- Job: cushion the back of a lacquered guitar neck on a capo's metal jaw, and also stop the closing lever softly on the jaw's other side.
- Jaw: 3.2 mm thick and 9 mm wide, with 0.8 mm edge rounds and, seen from the neck, 3 mm corner radii at the tip. Measured from its pivot, the face is straight to 25.3 mm, then hollow at 33.4 mm radius through 28.5 degrees, then straight for 8 mm to the tip.
- A 3.4 mm hole passes through it 5 mm short of the tip, with a 4.5 mm countersink on the neck side.
- The lever should stop about 2 mm off the jaw's underside, at that hole.
- The neck presses with 80 N, for hours.
- It must stay on through sweat and 60 °C.
- Yearly need: 100,000.

Cushion and stop sit on opposite faces of the jaw with a hole between them, so one EPDM moulding can be both. The pad lies on the neck side, and a 3.4 mm stud runs through the hole. It ends in a domed head of 4.3 mm that stands 2.05 mm below the jaw and serves as the bumper. The head is larger than the hole, so it buttons the pad on besides the glue. It is still smaller than the countersink, which leads it in.

The cushion is 1.7 mm thick and about 27 mm long, and follows the jaw's straight and hollow faces to 1.4 mm short of the tip. Its width of 7 mm keeps it on the flat between the jaw's rounded edges, where glue holds. Corners of 1.2 mm radius are less easily peeled up.

It is transfer moulded on its side, with the parting through stud and head. A runner left on the head serves as a tail to pull it through, and is then snipped off.

CAD program (FreeCAD, mm):

```python
"""Pad. Origin at the jaw's pivot, halfway through the jaw's thickness; the tip lies toward -X and the neck toward +Z. The stud's head is the bumper; it is drawn through the jaw by a moulded tail, which is then snipped off."""

import math

import FreeCAD as App
import Part
from FreeCAD import Vector

JAW_THICK = 3.2
JAW_SHANK = 25.3
JAW_TIP = 8
JAW_R, JAW_ANGLE = 35, 28.5
PAD_THICK, PAD_EDGE, PAD_CORNER, PAD_START, PAD_INSET = 1.7, 0.6, 1.2, 21.1, 1.4
PAD_WIDTH = 7
STUD_D = 3.4
STUD_INSET, BUMPER_D, BUMPER_HEIGHT, BUMPER_DROP = 5, 4.3, 3.1, 0.5

ANGLE = math.radians(JAW_ANGLE)


def jaw_path(level, start, inset):
    """A line along the jaw, level above its middle, from x = start to inset short of its tip."""
    r = JAW_R - level
    seat_start = Vector(-JAW_SHANK, 0, level)
    seat_mid = Vector(-JAW_SHANK - r * math.sin(ANGLE / 2), 0, JAW_R - r * math.cos(ANGLE / 2))
    seat_end = Vector(-JAW_SHANK - r * math.sin(ANGLE), 0, JAW_R - r * math.cos(ANGLE))
    end = seat_end + Vector(-math.cos(ANGLE), 0, math.sin(ANGLE)) * (JAW_TIP - inset)
    return [
        Part.LineSegment(Vector(start, 0, level), seat_start).toShape(),
        Part.Arc(seat_start, seat_mid, seat_end).toShape(),
        Part.LineSegment(seat_end, end).toShape(),
    ]


STUD = App.Placement(
    jaw_path(0, 0, STUD_INSET)[-1].Vertexes[-1].Point,
    App.Rotation(Vector(0, 1, 0), JAW_ANGLE),
)

level = JAW_THICK / 2
lower = jaw_path(level, -PAD_START, PAD_INSET)
upper = jaw_path(level + PAD_THICK, -PAD_START, PAD_INSET)
neck_end, tip_end = [
    Part.LineSegment(lower[i].Vertexes[i].Point, upper[i].Vertexes[i].Point).toShape()
    for i in (0, -1)
]
side = Part.Face(Part.Wire(lower + [tip_end] + upper[::-1] + [neck_end]))
side.translate(Vector(0, -PAD_WIDTH / 2, 0))
pad = side.extrude(Vector(0, PAD_WIDTH, 0))
pad = pad.makeFillet(PAD_CORNER, sorted(pad.Edges, key=lambda e: e.Length)[:4])

top = Part.Wire(upper)
pad = pad.makeFillet(
    PAD_EDGE,
    [
        e
        for e in pad.Edges
        if e.Length < PAD_WIDTH - PAD_CORNER and top.distToShape(e)[0] < 0.01
    ],
)

# The bumper is an ellipse, cut flat where it meets the jaw
bumper_end = math.asin(BUMPER_DROP / (BUMPER_HEIGHT / 2))
centre = Vector(0, 0, -JAW_THICK / 2 - BUMPER_DROP)
ellipse = Part.Ellipse(
    centre + Vector(BUMPER_D / 2, 0, 0),
    centre + Vector(0, 0, BUMPER_HEIGHT / 2),
    centre,
)
bumper_low = Part.ArcOfEllipse(ellipse, -math.pi / 2, 0)
bumper_high = Part.ArcOfEllipse(ellipse, 0, bumper_end)
outline = Part.makePolygon(
    [
        bumper_high.EndPoint,
        Vector(STUD_D / 2, 0, -JAW_THICK / 2),
        Vector(STUD_D / 2, 0, JAW_THICK / 2),
        Vector(0, 0, JAW_THICK / 2),
        bumper_low.StartPoint,
    ]
)
profile = Part.Wire([bumper_low.toShape(), bumper_high.toShape()] + outline.Edges)
stud = Part.Face(profile).revolve(Vector(0, 0, 0), Vector(0, 0, 1), 360)
stud.Placement = STUD

result = pad.fuse(stud).removeSplitter()
Part.show(result)
```
